A retracting drone leg is swung by a crank, and this link joins the two: its 5 mm pins are 68.6 mm apart, and it runs in slots 8.6 mm wide at both ends. Taking the crank's pin as datum, with x toward the leg's pin, the crank's 10 mm shaft stands at (18.5, −1.2) when the leg is down, and there the link must come to rest against the shaft's −y side, which keeps landings off the servo. A hard landing pulls the link with 600 N; it works outdoors, the crank turns 205°, and 80 are made a year.

A straight bar would run through the crank's shaft, so the link bows round it on the −y side. A flat on the bow's inner edge, 6.2 mm below the line of the pins, is the stop.

The bow puts the pull off centre. At its middle the link is 12 mm deep and 8 mm thick, and 600 N acts 12.2 mm from the centre of that section: 7.3 N·m / 192 mm³ = 38 MPa, and 6 MPa of plain tension. With the push of the shaft it stays below 50 MPa there. The bow's inner corner, of 3 mm radius, crowds the stress to about 70 MPa, still easy for aluminium 6061-T6, which yields at 240 MPa or more.

The 8 mm plate leaves 0.3 mm on each side in the slots. The outline is laser cut, and the pin holes are drilled on a jig, since their distance decides where the leg stops. The eyes leave 3 mm round the pins. Tumbling takes off the edges before anodising.

The part in CadQuery (millimetres):

```python
"""Leg link."""

import math
import cadquery as cq

LEG_LEAN = 20.5
EAR = (-23, -30)
LINK_PIN_D = 5
CRANK_AT = (-55, -12)
CRANK_R = 18.5
CRANK_PAST = 5
CRANK_SHAFT_D = 10
LINK_T, LINK_EYE_R, LINK_DEPTH, LINK_DOWEL_HOLE = 8, 5.5, 12, 5.05


def polar(r, angle):
    return r * math.cos(math.radians(angle)), r * math.sin(math.radians(angle))


def turned(x, y, angle):
    c, s = polar(1, angle)
    return x * c - y * s, x * s + y * c


def plate(corners, thickness):
    """A plate with a polygon outline through corners (x, y, radius)."""
    body = cq.Workplane("XY").polyline([c[:2] for c in corners]).close().extrude(thickness)
    for x, y, r in corners:
        if r:
            body = body.edges("|Z").edges(cq.selectors.NearestToPointSelector((x, y, thickness / 2))).fillet(r)
    return body


def line_to(start, end):
    """Length and angle of the line between two points."""
    x, z = end[0] - start[0], end[1] - start[1]
    return math.hypot(x, z), math.degrees(math.atan2(z, x))


EAR_DOWN = turned(*EAR, LEG_LEAN)
CRANK_ANGLE = line_to(EAR_DOWN, CRANK_AT)[1] - CRANK_PAST
CRANK_PIN = tuple(a + b for a, b in zip(CRANK_AT, polar(CRANK_R, CRANK_ANGLE)))
LINK_L, LINK_ANGLE = line_to(CRANK_PIN, EAR_DOWN)


def link_side():
    """From the crank's pin to the leg's. It bows round the crank's shaft, and its flat there is the down stop."""
    x, z = polar(CRANK_R, CRANK_ANGLE + 180 - LINK_ANGLE)
    stop, eye = z - CRANK_SHAFT_D / 2 + 0.02, LINK_EYE_R
    low, end = stop - LINK_DEPTH, LINK_L + eye
    return [(-eye, eye, 5), (-eye, -4, 8), (x - 11, low, 10), (x + 11, low, 20), (end, -4, 5), (end, eye, 5), (LINK_L - 6, eye, 10), (x + 8, stop, 8), (x - 7, stop, 3), (eye - 1, eye, 4)]


result = (
    plate(link_side(), LINK_T)
    .faces(">Z")
    .workplane(origin=(0, 0, 0))
    .pushPoints([(0, 0)])
    .hole(LINK_DOWEL_HOLE)
    .pushPoints([(LINK_L, 0)])
    .hole(LINK_PIN_D)
)
```
